- In an oil diffusion pump, this part closes the top of a vapour chimney and turns the vapour into a ring jet, downward and outward at 35° to the axis.
- Datum: the upper shoulder of a central steel tie rod. The rod is 7.94 mm thick, with an M5 end 7.5 mm long above the shoulder. No vapour may leak past the rod.
- Chimney: aluminium, 33.5 mm outside. Vapour leaves through windows whose sills lie 6.9 mm below the datum; the jet's gap there is 1.3 mm. Three prongs between the windows rise to 5.3 mm below the datum at their outer edge, bevelled at 35° above that. When hot, the chimney grows 0.25 mm more than the rod and must not lift the part.
- Barrel: 114.65 mm bore, water-cooled from 10 to 124 mm below the datum, where the jet must land. The pump needs 400 L/s of air past this part.
- Vapour: silicone oil, about 230 °C and 120 Pa. Cleaned with acetone and alcohol.
- 200 pumps a year, one in each.

Pumping speed depends on the open ring round this cap, so its rim is kept small: 48 mm inside, 50 mm outside. That leaves 84 cm² to the barrel. At 11.6 L/s per cm² the ring passes 970 L/s, of which the jet must capture 41%.

The inside is a 35° cone below a flat 24.4 mm crown. The crown is narrower than the chimney, so the straight cone, not the corner, faces the windows and forms the 1.3 mm gap. It clears the prongs by about 0.7 mm vertically, more than the 0.25 mm of growth. From the rim, 15 mm below the crown, the jet reaches the wall about 63 mm below the datum, within the cooled length.

A 5.2 mm hole passes the M5 end but not the rod, so a nut can clamp the crown on the shoulder and close the leak path.

Vapour pushes with only 120 Pa x 18 cm² = 0.2 N, so 1.21 mm aluminium sheet is ample. An open cone spins over a simple former; the 2.5 mm corner radius, two thicknesses, suits that.

The part in FreeCAD (millimetres):

```python
"""Top cap, drawn upside down: z = 0 is the crown's underside, which sits on the rod's shoulder, and +z points down the pump."""

import FreeCAD as App
import Part
from FreeCAD import Vector
from math import radians, sin, cos, tan

CROWN_D = 27
RIM_D = 48
SHEET = 1.21
CONE = 35
CROWN_R = 2.5
SLOPE = tan(radians(CONE))
ROD_HOLE = 5.2


def nozzle_line(hole, out=0):
    """The inside of a spun nozzle, from its centre hole to its rim, moved outwards by out."""
    depth = (RIM_D - CROWN_D) / 2 / SLOPE
    turn = radians(90 - CONE)
    centre = Vector(CROWN_D / 2 - CROWN_R * tan(turn / 2), 0, CROWN_R)
    r = CROWN_R + out
    bend = [centre + Vector(r * sin(a), 0, -r * cos(a)) for a in (0, turn / 2, turn)]
    start = Vector(hole / 2, 0, -out)
    end = Vector(RIM_D / 2 + out * sin(turn), 0, depth - out * cos(turn))
    edges = [
        Part.makeLine(start, bend[0]),
        Part.Arc(*bend).toShape(),
        Part.makeLine(bend[2], end),
    ]
    return edges, start, end


hole = ROD_HOLE

inside, inside_start, inside_end = nozzle_line(hole)
outside, outside_start, outside_end = nozzle_line(hole, SHEET)
rim = Part.makeLine(inside_end, outside_end)
bore = Part.makeLine(outside_start, inside_start)
profile = Part.Face(Part.Wire(inside + [rim] + outside[::-1] + [bore]))
cone = profile.revolve(Vector(0, 0, 0), Vector(0, 0, 1), 360)

result = cone
Part.show(result)
```
